Design the stiff core of an artificial index finger. A soft pad covers it, and it also limits how far the whole hand opens and shuts.

Datum: the knuckle axis with the finger shut; x toward the fingertips, y toward the back of the hand.
- It turns with a 6 mm square shaft whose sides lie along x and y.
- The glove's finger is about 17 mm wide inside. Its middle runs through (37, -32) and (35, -56) and ends at (35, -71).
- A fixed plate beside the knuckle ends at x = -8.5, with faces at y = 2 and y = 9. The finger must stop on it 6.5° past shut and 47° open.
- Loads: a 250 N pull along x, 40 mm below the axis; 19 N m about the axis when a hand without power is forced open by this fingertip; up to 11 N m on the open stop.
- Width along the shaft: 5.1 mm between a sleeve and the shaft's end stop.
- 200 pieces a year.

The finger needs no joint of its own, so it can be one flat curved blade. I cut it by laser from 5 mm 7075-T6 plate and broach the hub to 6.05 mm square. The 17 mm glove finger leaves about 6 mm of soft pad on each side.

The blade is 9 mm deep and follows the glove with a bend of 28 mm radius. Being forced open is the blade's worst load, with about 17 N m just outside the hub: 6 × 17,000 / (5 × 9²) = 252 MPa, about half of this alloy's yield.

The stops cost nothing extra, as they are two horns in the same outline. One meets the plate's palm side past shut, the other its back when open. Both reach 12 mm back from the axis, past the plate's edge at 8.5 mm. At that edge 11 N m becomes about 1,300 N, which shears the 3 × 5 mm horn with 87 MPa. The neck that joins the open horn to the hub has more to bear. It is about 5.8 mm wide, and the force passes its middle at 6.2 mm: 6 × 1,300 × 6.2 / (5 × 5.8²) = 288 MPa of bending. With 38 MPa of tension that makes about 325 MPa, the highest stress of these, and two thirds of yield.

The model, in CadQuery:

```python
"""Index frame."""

import math
import cadquery as cq

PLATE = (0, 7)
KNUCKLE = (126, -9)
SQUARE = 6
SQUARE_PLAY = 0.05
BLADE, BLADE_BEND, HUB_R = 5, 28, 6.5
BLADES = {"index": (24, (164, -14), (161.5, -68), 9)}
FINGER_RANGE = (-6.5, 47)
HORN_REACH, HORN_WIDE = 12, 3  # two horns of the index finger meet the fixed plate at the ends of that range


def polar(radius, angle, centre=(0, 0)):
    return centre[0] + radius * math.cos(math.radians(angle)), centre[1] + radius * math.sin(math.radians(angle))


def heading(a, b):
    return math.degrees(math.atan2(b[1] - a[1], b[0] - a[0]))


def band(a, radius_a, b, radius_b):
    """A circle and its straight-sided taper towards a second one."""
    along = heading(a, b)
    spread = math.degrees(math.acos((radius_a - radius_b) / math.dist(a, b)))
    start = polar(radius_a, along + spread, a)
    return (
        cq.Workplane("XY")
        .moveTo(*start)
        .lineTo(*polar(radius_b, along + spread, b))
        .lineTo(*polar(radius_b, along - spread, b))
        .lineTo(*polar(radius_a, along - spread, a))
        .threePointArc(polar(radius_a, along + 180, a), start)
        .close()
        .extrude(BLADE / 2, both=True)
    )


def blade(knee, tip, depth):
    """A digit's bent bar, from its pivot at the origin."""
    half = depth / 2
    first, second = heading((0, 0), knee), heading(knee, tip)
    middle = (first + second) / 2
    setback = BLADE_BEND * math.tan(math.radians(first - second) / 2)
    centre = polar(BLADE_BEND, first - 90, polar(-setback, first, knee))
    outer, inner = BLADE_BEND + half, BLADE_BEND - half
    start = polar(half, first + 90)
    return (
        cq.Workplane("XY")
        .moveTo(*start)
        .lineTo(*polar(outer, first + 90, centre))
        .threePointArc(polar(outer, middle + 90, centre), polar(outer, second + 90, centre))
        .lineTo(*polar(half, second + 90, tip))
        .threePointArc(polar(half, second, tip), polar(half, second - 90, tip))
        .lineTo(*polar(inner, second + 90, centre))
        .threePointArc(polar(inner, middle + 90, centre), polar(inner, first + 90, centre))
        .lineTo(*polar(half, first - 90))
        .threePointArc(polar(half, first + 180), start)
        .close()
        .extrude(BLADE / 2, both=True)
    )


def stop_horns():
    """The first meets the fixed plate's palm side 6.5° past shut, the second its back at 47° open."""
    face, back = -KNUCKLE[1] - PLATE[1], -KNUCKLE[1] - PLATE[0]
    shut = (
        cq.Workplane("XY")
        .polyline([(0, face), (-HORN_REACH, face), (-HORN_REACH, face - HORN_WIDE), (0, 1 - HUB_R)])
        .close()
        .extrude(BLADE / 2, both=True)
        .rotate((0, 0, 0), (0, 0, 1), -FINGER_RANGE[0])
    )
    opened = (
        cq.Workplane("XY")
        .polyline([(-2, 0), (HUB_R - 1, 0), (-HORN_WIDE, back + HORN_WIDE), (-HORN_REACH, back + HORN_WIDE),
                   (-HORN_REACH, back), (-HUB_R - 1, back)])
        .close()
        .extrude(BLADE / 2, both=True)
        .rotate((0, 0, 0), (0, 0, 1), -FINGER_RANGE[1])
    )
    return shut.union(opened)


name = "index"

_, knee, tip, depth = BLADES[name]
knee, tip = ((x - KNUCKLE[0], y - KNUCKLE[1]) for x, y in (knee, tip))

result = (
    blade(knee, tip, depth)
    .union(band((0, 0), HUB_R, polar(12, heading((0, 0), knee)), depth / 2))
    .union(stop_horns())
    .cut(cq.Workplane("XY").box(SQUARE + SQUARE_PLAY, SQUARE + SQUARE_PLAY, 3 * BLADE))
)
```
